- The piece carries torque from a gearmotor's shaft to a slip clutch.
- Datum: the gearbox's front face, measured along the shaft.
- Shaft: 6 mm, ending at 21, with a flat that leaves 5.5 from 7 onward. A 12 mm boss fills the first 6.
- Clutch ring: 8.1 bore, faces at 36.8 and 40.2, free to turn on this piece.
- On each side of the ring: a 1 mm friction washer, then a 1.5 mm washer with a 6.2 mm flatted bore, which must turn with this piece.
- Before these, toward the motor: 1 mm of shims and four disc springs, 8.2 × 16, 4.4 long together when pressed to 600 N.
- An M4 screw with a broad washer closes the far end and must set that spring length by itself.
- Torque: up to 2.2 N m, both ways.
- Needed: 40 a year.

Everything here is concentric, so it is a turned part. Free-cutting brass suits the small threads. The outside and the 6 mm bore are made in one chucking and the clutch's spigot in the second.

The body is 16 mm across, as wide as the springs, and leaves 5 mm of wall for two M5 set screws on the shaft's flat. It is 22 mm long and starts 0.9 mm clear of the boss. The shaft enters 14 mm of a 17 mm bore, so it never bottoms.

The 8 mm spigot is 13.8 mm long, exactly the clutch stack. The end washer seats on it, and the spring length does not depend on how hard the screw is tightened. Two milled flats, 6 mm apart, start 4 mm from the shoulder and key the washers. Round the M4 thread about 30 mm² of brass remains, so 600 N makes 20 MPa.

The part in CadQuery (millimetres):

```python
"""Hub. Takes the gearmotor's 6 mm shaft.

z = 0 is the shoulder under the springs, 28.9 from the gearbox's front face; +z points away from the motor.
"""

import cadquery as cq

THICK = 3
M4 = 4
M5 = 5
LEAD_IN = 0.4
HUB_D, HUB_LENGTH = 16, 22
HUB_FLOAT = 0.2
HEX_LENGTH, LINING, KEY_WASHER = THICK + 2 * HUB_FLOAT, 1, 1.5  # the ring lies between two friction washers and two washers keyed on the hub
DISCS = 4
DISC_FITTED = 1.1
SPIGOT_D = 8
SPIGOT_FLATS = 6
SPIGOT_THREAD = 11
CLUTCH_SHIM = 1
DISC_STACK, CLUTCH_SIDE = DISCS * DISC_FITTED, KEY_WASHER + LINING
SPIGOT_LENGTH, FLATS_FROM = DISC_STACK + CLUTCH_SHIM + 2 * CLUTCH_SIDE + HEX_LENGTH, 4
HUB_BORE_DEPTH, SET_SCREWS = 17, (4.5, 11.5)  # from the motor's end
SHAFT_D = 6


def front(y):
    """Workplane (x, z) at y; it extrudes toward -y."""
    return cq.Workplane("XZ", origin=(0, y, 0))


def level(z):
    return cq.Workplane("XY", origin=(0, 0, z))


spigot = (
    level(0)
    .circle(SPIGOT_D / 2)
    .extrude(SPIGOT_LENGTH)
    .faces(">Z")
    .edges()
    .chamfer(LEAD_IN)
    .copyWorkplane(level(FLATS_FROM))
    .rarray(1, SPIGOT_FLATS + SPIGOT_D, 1, 2)
    .rect(SPIGOT_D, SPIGOT_D)
    .cutBlind(SPIGOT_LENGTH)
)

hub = (
    level(0)
    .circle(HUB_D / 2)
    .extrude(-HUB_LENGTH)
    .edges("%CIRCLE")
    .chamfer(LEAD_IN)
    .union(spigot)
    .faces("<Z")
    .workplane()
    .cskHole(SHAFT_D, SHAFT_D + 2 * LEAD_IN, 90, HUB_BORE_DEPTH)
    .copyWorkplane(level(SPIGOT_LENGTH))
    .pushPoints([(0, 0)])
    .hole(M4, SPIGOT_THREAD)
    .copyWorkplane(front(-HUB_D / 2))
    .pushPoints([(0, z - HUB_LENGTH) for z in SET_SCREWS])
    .hole(M5, HUB_D / 2)
)

result = hub
```
